- A blue light line round the right wheel arch of an indoor robot; it spreads the light of an LED strip and closes the joint between body and wheel cover.
- Datum: drive axle's middle on the floor; x outward, y forward, z up.
- Arch line: 110 mm to either side of y 0, 102 high from z 21, a little squarer than an ellipse. The curved skin lies at x 212 at the crown and about 175 at the feet.
- Body edge: 2.5 mm inside the arch line. Wheel cover's edge: 18 mm inside it.
- The cover's flange lies 6.5 mm under the skin, and reaches out to 3.1 mm inside the arch line. On it, centred 10.25 mm inside the line, lies the strip: 8 wide, 1.7 thick, LEDs outward.
- A 100 N knock on the wheel cover should pass into the body edge here.
- A snag may pull outward with 50 N at the crown.
- Yearly need: 2,000.

The piece must pass light, follow a doubly curved flank and survive knocks. Polycarbonate is tough and clear enough to tint blue and frost, and moulding gives the changing section along the arch.

The section is a crowned bead, 17.7 mm wide and up to 2.4 mm proud of the skin, on two legs. The legs stand on the cover's flange and are glued there. A snag pulls at the lip, outside both legs, so the near leg takes about 50 N x 15.5 / 12.4 = 63 N. If only 20 mm of the arch is loaded, that is 1.5 MPa on 2.1 x 20 = 42 mm² of glue.

Between the legs is a channel about 10 mm wide, which leaves 1 mm on either side of the strip. Its floor lies 4 mm from the LEDs, so their spots spread before they reach the 3 mm thick bead.

The outer edge runs on as a 1.4 mm lip over the body's edge, with a 0.15 mm gap. An inward knock closes that gap, and the body then takes the load. The flange lies inward of the legs, so the knock pulls on the glue too. If all 100 N bears on 20 mm of the body's edge, the near leg takes about 100 N x 14 / 12.4 = 113 N, or 2.7 MPa. The glue must be chosen for this, not for the snag. The lip also hides the joint.

The model, in CadQuery:

```python
"""Right light arch."""

from math import cos, radians, sin, tan
import cadquery as cq

BODY = [  # the body: height, half width, depth behind the seam between its two shells (at y 0 up to z 675, then leaning back), depth before it, fullness behind, fullness before (2 is an ellipse)
    (16, 197, 213, 189, 2.1, 2.5),
    (55, 209, 227, 187, 2.2, 2.4),
    (95, 213, 209, 151, 2.3, 2.5),
    (140, 210, 168, 123, 2.3, 2.5),
    (200, 194, 126, 98, 2.4, 2.5),
    (280, 164, 99, 76, 2.4, 2.6),
    (370, 130, 81, 56, 2.4, 2.8),
    (460, 100, 66, 44, 2.3, 3.2),
    (550, 77, 54, 41, 2.2, 3.7),
    (630, 66, 48, 41, 2.2, 4.2),
    (700, 67, 47, 41, 2.2, 4.5),
    (760, 82, 57, 40, 2.2, 4.7),
    (815, 107, 82, 37, 2.2, 4.9),
    (865, 132, 109, 35, 2.2, 5),
    (915, 147, 122, 34, 2.2, 5),
    (960, 148, 114, 34, 2.2, 5),
    (1000, 135, 91, 33, 2.2, 5),
    (1030, 108, 67, 31, 2.2, 5),
    (1058, 62, 40, 26, 2.2, 5),
]
DRAFT = 1.5
SKIRT_Z = 20
ARCH_LONG, ARCH_HIGH, ARCH_FULLNESS = 110, 102, 2.3  # wheel arch: half length, height over ARCH_Z
LIGHT_WIDE, LIGHT_CROWN = 18, 2.4
LIGHT_LAP, LIGHT_LIP, LIP_GAP = 2.5, 1.4, 0.15  # the bead laps over the shells' edge, which takes a knock on the wheel cover
LIGHT_DEEP = 6.5
LIGHT_LEG = 2.4
LIGHT_FLOOR = 0.8
ARCH_Z = SKIRT_Z + 1
JOINT_GAP = 0.3  # to the body's edge and to the wheel cover's


def through(rows):
    """The smooth curve through rows of (z, a, b, c), as a function of z."""
    curve = cq.Edge.makeSpline([cq.Vector(*row[1:]) for row in rows], parameters=[row[0] for row in rows])
    return lambda z: curve.positionAt(z, mode="parameter").toTuple()


body_sizes = through([row[:4] for row in BODY])
body_fullness = through([(row[0], *row[4:], row[0]) for row in BODY])


def oval(angle, fullness):
    """A point of the unit oval of that fullness."""
    c, s = cos(radians(angle)), sin(radians(angle))
    reach = (abs(c) ** fullness + abs(s) ** fullness) ** (-1 / fullness)
    return c * reach, s * reach


def skin_x(y, z):
    """x of the base's skin beside y, z."""
    half, *depths = body_sizes(z)
    fullness, s = body_fullness(z)[y > 0], abs(y) / depths[y > 0]
    return (half - tan(radians(DRAFT)) * abs(y) * (1 - s)) * (1 - s**fullness) ** (1 / fullness)


def arch_point(angle, inset=0):
    """y, z on the wheel arch, or that far inside it."""
    c, s = oval(angle, ARCH_FULLNESS)
    return (ARCH_LONG - inset) * c, ARCH_Z + (ARCH_HIGH - inset) * s


def round_the_arch(corners, steps=30):
    """A crowned section of (inset from the arch, depth under the skin) led round the arch."""
    def place(angle, inset, depth):
        y, z = arch_point(angle, inset)
        return cq.Vector(skin_x(y, z) - depth, y, z)

    sections = []
    for k in range(steps + 1):
        points = [place(180 * k / steps, *corner) for corner in corners]
        crown = cq.Edge.makeThreePointArc(*points[:3])
        sides = [cq.Edge.makeLine(a, b) for a, b in zip(points[2:], points[3:] + points[:1])]
        sections.append(cq.Wire.assembleEdges([crown, *sides]))
    return cq.Workplane(obj=cq.Solid.makeLoft(sections))


def make_right_light_arch():
    leg, edge = LIGHT_LAP + JOINT_GAP, LIGHT_WIDE - JOINT_GAP
    return round_the_arch([
        (0.05, -LIP_GAP - LIGHT_LIP), (LIGHT_WIDE / 2, -LIGHT_CROWN), (edge - 0.1, -0.6),  # the lit bead
        (edge + 0.05, LIGHT_DEEP),  # both legs stand on the wheel cover's flange
        (edge - LIGHT_LEG, LIGHT_DEEP), (edge - LIGHT_LEG - 0.15, LIGHT_FLOOR), (leg + LIGHT_LEG + 0.15, LIGHT_FLOOR),  # the channel over an 8 mm strip
        (leg + LIGHT_LEG, LIGHT_DEEP), (leg + 0.15, LIGHT_DEEP), (leg, -LIP_GAP), (0, -LIP_GAP),  # the leg in the shells' opening and the lip over it
    ])


result = make_right_light_arch()
```
